- Link between a robot's elbow and wrist. Three concentric drive shafts turn inside it.
- Datum: elbow housing's front face, on the shaft axis, forward positive.
- Elbow: bore 210 mm across, and eleven M10 threads at 118 mm radius, at 0, 30, 80, 100 and 150°, then every 30° from 180 to 330°. Angles run from the robot's left over the top. In the bore turns a gear 196 mm across, which ends at -5 mm.
- Wrist reducer: flange seat at 1,157 mm, case 174 mm across and 14 mm deep, eight M8 screws evenly on a 208 mm circle, the first at 22.5°.
- Grease room behind the reducer: M10 inlet and drain, both plugged. On top, at 1,147 mm, a 4 mm hole takes the gauge that finds the wrist's zero.
- Outer shaft: bearing 105 mm outside from 3 to 19 mm. Seals 100 mm outside start at 21 and 1,092 mm. Beyond the bearing the shaft is 75 mm across at most.
- Hose rail: flat underside 91 mm above the axis, with M8 screw pairs 32 mm apart at 187, 537 and 867 mm.
- Load: 125 kg payload and about 70 kg of wrist at 1,437 mm.
- Its weight loads two joints. It exceeds the mill's length; the router takes light cuts only.
- 200 a year.

Weight this far out costs torque at elbow and shoulder, so the forearm is aluminium A356. One cored sand casting makes tube, end flanges and rail saddles together, with no joint to leak grease.

The tube is 156 mm outside with a 10 mm wall. Where it leaves the root flange it carries 195 × 9.81 × 1.385 = 2,650 N m. Over 157,400 mm³ that is 17 MPa, which leaves ample room for braking.

At the root, a 4 mm spigot centres the arm in the 210 mm bore. The flange is 260 mm across and 20 mm thick. Its back is faced, so that thick washers under the M10 heads bear flat on the soft metal. The front widens to a 244 mm bell for the reducer, with an O-ring recess at the mouth of its bore.

Machining is confined to the two ends and three small saddles. The router does the saddles with the casting lying, then each end with it upright. It stands 1.17 m high then, which the router must clear with its tool. With the root up, a disc cutter reaches 25 mm in from the rim to face the flange's back. The grease ports are drilled and tapped by hand in a jig.

The part in build123d (millimetres):

```python
"""Forearm, along z, with +y up and +x to the robot's left. The elbow housing's front face, the brief's datum, is at z = 293."""

import math
from functools import cache
from typing import NamedTuple
from build123d import *

ELBOW_OFFSET = 225
STOCK = 3  # on the machined faces of castings
PLAY = 0.04  # off the shaft of a pilot or running fit
LEAD_IN = 0.5
MARK_D, MARK_DEPTH = 4, 6  # zero marks: a two-pin gauge enters the pair across a joint only at its zero
PLUG_THREAD = 13  # every grease room has an inlet and an outlet, plugged M10
GLAND_DEPTH = 2.4
GLAND_W = 4
PITCH = {3: 0.5, 4: 0.7, 5: 0.8, 6: 1, 8: 1.25, 10: 1.5, 12: 1.75, 16: 2, 20: 2.5, 30: 2, 45: 1.5}
CLEAR = {3: 3.4, 4: 4.5, 5: 5.5, 6: 6.6, 8: 9, 10: 11, 12: 13.5, 16: 17.5, 20: 24}
BEARINGS = {6004: (20, 42, 12), 6009: (45, 75, 16), 6010: (50, 80, 16), 6202: (15, 35, 11), 6804: (20, 32, 7), 6820: (100, 125, 13), 6908: (40, 62, 12), 6910: (50, 72, 12), 6915: (75, 105, 16)}  # all sealed, 2RS
SEALS = {"Shaft": (100, 120, 12), "Sleeve": (75, 100, 10), "J4 gear": (50, 65, 8), "J5 gear": (40, 47, 4), "Cartridge": (50, 62, 7)}  # radial lip seals


def polar(radius, angle, centre=(0, 0)):
    return centre[0] + radius * math.cos(math.radians(angle)), centre[1] + radius * math.sin(math.radians(angle))


def circle_of(d, count, start=0, centre=(0, 0)):
    return [polar(d / 2, start + 360 * k / count, centre) for k in range(count)]


def pilot(d):
    """A large spigot, with the play that lets it slide into its bore."""
    return round(d - 2 * PLAY - d / 3000, 2)


def grid(us, vs):
    return [(u, v) for u in us for v in vs]


CASE_FRONT = 293
CASE_R = 130
GEAR_ROOM_D = 210
FOREARM_D, FOREARM_WALL = 156, 10
ROOT_SCREWS = [polar(118, a) for a in (0, 30, 80, 100, 150, 180, 210, 240, 270, 300, 330)]
BELL_D, BELL_FACE = 244, 1450
SADDLE_X = (480, 830, 1160)
RAIL_Z = 316


class Reducer(NamedTuple):
    """A two-stage cycloidal reducer with its main bearings. The case's seat is z = 0, the input comes from -z."""
    flange_d: float
    flange_t: float
    case_d: float
    back: float
    out: float  # the carrier's face
    out_d: float
    ball: float  # section of a main bearing
    discs: tuple
    planets: tuple
    crank_r: float
    sun_d: float
    hollow: float
    case_screw: int
    case_spots: list
    carrier_screw: int
    carrier_rows: list
    dowel: tuple  # in the carrier's face: diameter, radius
    ratio: float
    kg: tuple  # case, carrier, bearing, disc, crank


WRIST_REDUCER = Reducer(228, 26, 174, 14, 52, 150, 10, (0, 24), (-24, -16), 50, 62, 64, 8, circle_of(208, 8, 22.5), 10, [(106, (-21, 0, 21))], (10, 53), 31, (5.6, 3.8, 0.35, 0.74, 0.15))


def point(axis, level, at=(0, 0)):
    """The point at level along an axis; at holds the other two coordinates, in the order x, y, z."""
    others = list(at)
    others.insert("XYZ".index(axis[-1]), level)
    return Vector(*others)


def way(name):
    return point(name, -1 if name[0] == "-" else 1)


def rounded(points):
    """The corners of a polygon: (u, v) stays sharp, (u, v, radius) becomes the start, middle and end of an arc."""
    corners = []
    for before, here, after in zip(points[-1:] + points[:-1], points, points[1:] + points[:1]):
        if len(here) < 3 or not here[2]:
            corners.append([tuple(here[:2])])
            continue
        p = Vector(*here[:2])
        a, b = (Vector(*before[:2]) - p).normalized(), (Vector(*after[:2]) - p).normalized()
        half = math.radians(a.get_angle(b)) / 2
        leg, sag = here[2] / math.tan(half), here[2] / math.sin(half) - here[2]
        corners.append([(q.X, q.Y) for q in (p + a * leg, p + (a + b).normalized() * sag, p + b * leg)])
    return corners


def oblong(us, vs, radius=0):
    return rounded([(us[0], vs[0], radius), (us[1], vs[0], radius), (us[1], vs[1], radius), (us[0], vs[1], radius)])


def sketch(corners, place=lambda at: Vector(*at)):
    edges = []
    for corner, following in zip(corners, corners[1:] + corners[:1]):
        if len(corner) == 3:
            edges.append(Edge.make_three_point_arc(*map(place, corner)))
        if math.dist(corner[-1], following[0]) > 1e-6:
            edges.append(Edge.make_line(place(corner[-1]), place(following[0])))
    return Face(Wire(edges))


def prism(axis, corners, start, end, edge=0, mode=Mode.ADD):
    """An outline extruded along an axis; edge rounds both rims."""
    with BuildPart(mode=Mode.PRIVATE) as feature:
        extrude(sketch(corners, lambda at: point(axis, start, at)), end - start, way(axis))
        if edge:
            rims = feature.edges().group_by(Axis((0, 0, 0), way(axis)))
            fillet(rims[0] + rims[-1], edge)
    add(feature.part, mode=mode)


def spin(axis, profile, at=(0, 0), mode=Mode.ADD):
    """A profile of (radius, level) or (radius, level, fillet) revolved about an axis."""
    with BuildPart(mode=Mode.PRIVATE) as feature:
        revolve(sketch(rounded(profile), lambda p: point(axis, p[1], (at[0] + p[0], at[1]))), Axis(point(axis, 0, at), way(axis)))
    add(feature.part, mode=mode)


def ring(bore, d, start, end, mode=Mode.ADD):
    spin("Z", [(bore / 2, start), (d / 2, start), (d / 2, end), (bore / 2, end)], mode=mode)


class Bore(NamedTuple):
    """A milled round face or recess; inside "open" there is air. A fit is finished to H7 and has a lead-in."""
    way: str
    top: float
    floor: float
    d: float
    spots: tuple = ((0, 0),)
    open: float = 0
    fit: bool = False


class Flat(NamedTuple):
    """A milled oblong face or pocket."""
    way: str
    top: float
    floor: float
    us: tuple
    vs: tuple
    radius: float = 10


class Drill(NamedTuple):
    """A drilled hole; kind "flat" is a counterbore or spot face, "ream" a pin hole."""
    way: str
    top: float
    floor: float
    d: float
    spots: tuple = ((0, 0),)
    kind: str = "point"


class Tap(NamedTuple):
    """A tapped hole; its core hole ends at "drilled", or three pitches under the thread."""
    way: str
    top: float
    floor: float
    d: int
    spots: tuple = ((0, 0),)
    drilled: float = None

    @property
    def core(self):
        return Drill(self.way, self.top, self.floor + math.copysign(3 * PITCH[self.d], self.floor - self.top) if self.drilled is None else self.drilled, self.d - PITCH[self.d], self.spots)


def sunk(side, face, depth):
    """The level at a depth under a face that looks to that side."""
    return face - depth * int(side[0] + "1")


def grease_port(side, face, spots, room):
    return Tap(side, face, sunk(side, face, PLUG_THREAD), 10, spots, room)


def zero_mark(side, face, *spots):
    return Drill(side, face, sunk(side, face, MARK_DEPTH), MARK_D, spots, "ream")


def machine(cuts):
    small = []
    for cut in cuts:
        axis = cut.way[1]
        if isinstance(cut, Flat):
            prism(axis, oblong(cut.us, cut.vs, cut.radius), cut.top, cut.floor, mode=Mode.SUBTRACT)
            continue
        r, down = cut.d / 2, math.copysign(1, cut.floor - cut.top)
        wall = [(r, cut.top), (r, cut.floor)]
        if isinstance(cut, Tap) and cut.core.floor != cut.floor:
            wall += [(cut.core.d / 2, cut.floor), (cut.core.d / 2, cut.core.floor)]
        if isinstance(cut, Bore) and cut.fit:
            wall[:1] = [(r + LEAD_IN, cut.top), (r, cut.top + down * LEAD_IN)]
        with BuildPart(mode=Mode.PRIVATE) as tool:
            spin(axis, [(0, cut.top), *wall, (0, wall[-1][1])])
        tools = [Pos(point(axis, 0, at)) * tool.part for at in cut.spots]
        if isinstance(cut, Bore):
            add(tools, mode=Mode.SUBTRACT)
        else:
            small += tools
    if small:
        add(small, mode=Mode.SUBTRACT)


def sealed_bore(side, face, depth, d, opening, centre=(0, 0)):
    """A pilot bore with an O-ring's recess at its mouth."""
    down = -int(side[0] + "1")
    recess = face + GLAND_DEPTH * down
    return [Bore(side, face, recess, d + 2 * GLAND_W, [centre], opening), Bore(side, recess, face + depth * down, d, [centre], opening, True)]


BORE_R, ROOT_START, ROOT_BACK, SADDLE_TOP = FOREARM_D / 2 - FOREARM_WALL, CASE_FRONT - 4, CASE_FRONT + 20, RAIL_Z - ELBOW_OFFSET
BELL_SEAL, ROOT_SEAL, SADDLE_SCREWS = (1385, 1395), (314, 324), (-16, 16)
ROOT_SEAT_D = 210  # outside it the flange's back is faced for the washers
BELL_PORT = grease_port("+X", 114, [(0, 1421)], 70)
BELL_CONE, BELL_DRAIN = Pos(0, -100, 1400) * Rot(135, 0, 0), grease_port("+Z", 0, [(0, 0)], -38)


@cache
def forearm_casting():
    r, start, end = FOREARM_D / 2, ROOT_START - STOCK, BELL_FACE + STOCK
    with BuildPart() as forearm:
        spin("Z", [(46, start), (GEAR_ROOM_D / 2 + STOCK, start), (GEAR_ROOM_D / 2 + STOCK, CASE_FRONT - STOCK), (CASE_R, CASE_FRONT - STOCK), (CASE_R, ROOT_BACK + STOCK, 2), (98, ROOT_BACK + STOCK, 8), (r, 345, 30),
                   (r, 1378, 40), (114, 1414, 4), (114, 1427), (BELL_D / 2, 1429, 3), (BELL_D / 2, end), (78, end), (78, 1410, 6), (70, BELL_SEAL[1] + 1, 6), (45, BELL_SEAL[1] + 1), (45, BELL_SEAL[0] - 6, 3), (BORE_R, 1360, 20),
                   (BORE_R, 352, 20), (46, ROOT_SEAL[1] + 6, 3)])
        for x in SADDLE_X:
            prism("Z", rounded([(-34, r - 9), (34, r - 9), (30, SADDLE_TOP + STOCK, 3), (-30, SADDLE_TOP + STOCK, 3)]), x - 15, x + 15, 2)
    return forearm.part


FOREARM_CUTS = [
    Bore("+Z", BELL_FACE + STOCK, BELL_FACE, BELL_D + 4, open=150),
    *sealed_bore("+Z", BELL_FACE, 15, WRIST_REDUCER.case_d, 150),
    Bore("+Z", BELL_SEAL[1] + 1, BELL_SEAL[0], SEALS["Sleeve"][1], open=88, fit=True),
    Tap("+Z", BELL_FACE, BELL_FACE - 16, 8, WRIST_REDUCER.case_spots),
    Bore("-Z", ROOT_START - STOCK, ROOT_START, 2 * CASE_R, open=90),
    Bore("-Z", ROOT_START, 312, BEARINGS[6915][1], open=90, fit=True),
    Bore("-Z", 312, ROOT_SEAL[1], SEALS["Sleeve"][1], open=90, fit=True),
    Drill("-Z", CASE_FRONT - STOCK, ROOT_BACK + STOCK + 1, CLEAR[10], ROOT_SCREWS),
    *[Flat("+Y", SADDLE_TOP + STOCK, SADDLE_TOP, (-36, 36), (x - 24, x + 24)) for x in SADDLE_X],
]
FOREARM_JIG = [BELL_PORT, Tap("+Y", SADDLE_TOP, SADDLE_TOP - 14, 8, grid(SADDLE_SCREWS, SADDLE_X)), zero_mark("+Y", BELL_D / 2, (0, BELL_FACE - 10))]

with BuildPart() as forearm:
    add(forearm_casting())
    machine(FOREARM_CUTS + FOREARM_JIG)
    with Locations(BELL_CONE):
        machine([BELL_DRAIN])
    ring(pilot(GEAR_ROOM_D), 2 * CASE_R, ROOT_START, CASE_FRONT, Mode.SUBTRACT)
    ring(ROOT_SEAT_D, 2 * CASE_R, ROOT_BACK, ROOT_BACK + STOCK, Mode.SUBTRACT)

result = forearm.part
```
